Each leg of a roller conveyor's stands is a square steel tube, 40 × 40 mm with a 2 mm wall, and ends 4 mm above the hall floor. This part closes the tube's lower end and spreads its load on the concrete. A leg carries a few hundred newtons of rollers and cases, and up to 1,000 N when someone leans on the conveyor. It is mopped round and kicked now and then. With eight to a machine, 400 are needed a year.

A bare tube end would cut into the floor coating, so the leg gets a flat pad that fills the 4 mm below it. At 56 mm square it stands out 8 mm all round the tube, which leaves a ledge for a fillet weld on every side. Under 1,000 N it presses on the floor with about 0.3 MPa.

S235 plate welds readily to the steel tube. Laser cutting gives outline and hole in one pass, with no bending or machining. The corners have a 3 mm radius against shoes and mops, and a 10 mm hole stands in the middle. Powder coat goes on after welding, so that it covers the seam as well.

The model, in build123d:

```python
"""Stand foot."""

from functools import cache
from build123d import *

STAND_PAD = 4
Z = Vector(0, 0, 1)
CUT = Mode.SUBTRACT


def corners(long, wide, centre=(0, 0)):
    return [(centre[0] + a * long / 2, centre[1] + b * wide / 2) for a, b in ((1, 1), (-1, 1), (-1, -1), (1, -1))]


def outline(points):
    """A face within points (x, y), or (x, y, radius) where the corner is rounded."""
    face = Face(Wire.make_polygon([p[:2] for p in points]))
    for x, y, *radius in points:
        if radius and radius[0]:
            face = face.fillet_2d(radius[0], [face.vertices().sort_by_distance((x, y, 0))[0]])
    return face


def flat_plate(points, holes, thick):
    """A cut plate on z = 0. Holes: (x, y, diameter), or (x, y, width, distance between the ends' centres, angle) for a slot."""
    with BuildPart() as p:
        with BuildSketch() as s:
            add(outline(points))
            for x, y, d, *slot in holes:
                with Locations((x, y)):
                    SlotCenterToCenter(slot[0], d, slot[1], mode=CUT) if slot else Circle(d / 2, mode=CUT)
        extrude(s.sketch, thick, dir=Z)
    return p.part


def sized(points, *size):
    return [(x, y, *size) for x, y in points]


STAND_FOOT, STAND_FOOT_HOLE = sized(corners(56, 56), 3), [(0, 0, 10)]


@cache
def make_stand_foot():
    return flat_plate(STAND_FOOT, STAND_FOOT_HOLE, STAND_PAD)


result = make_stand_foot()
```
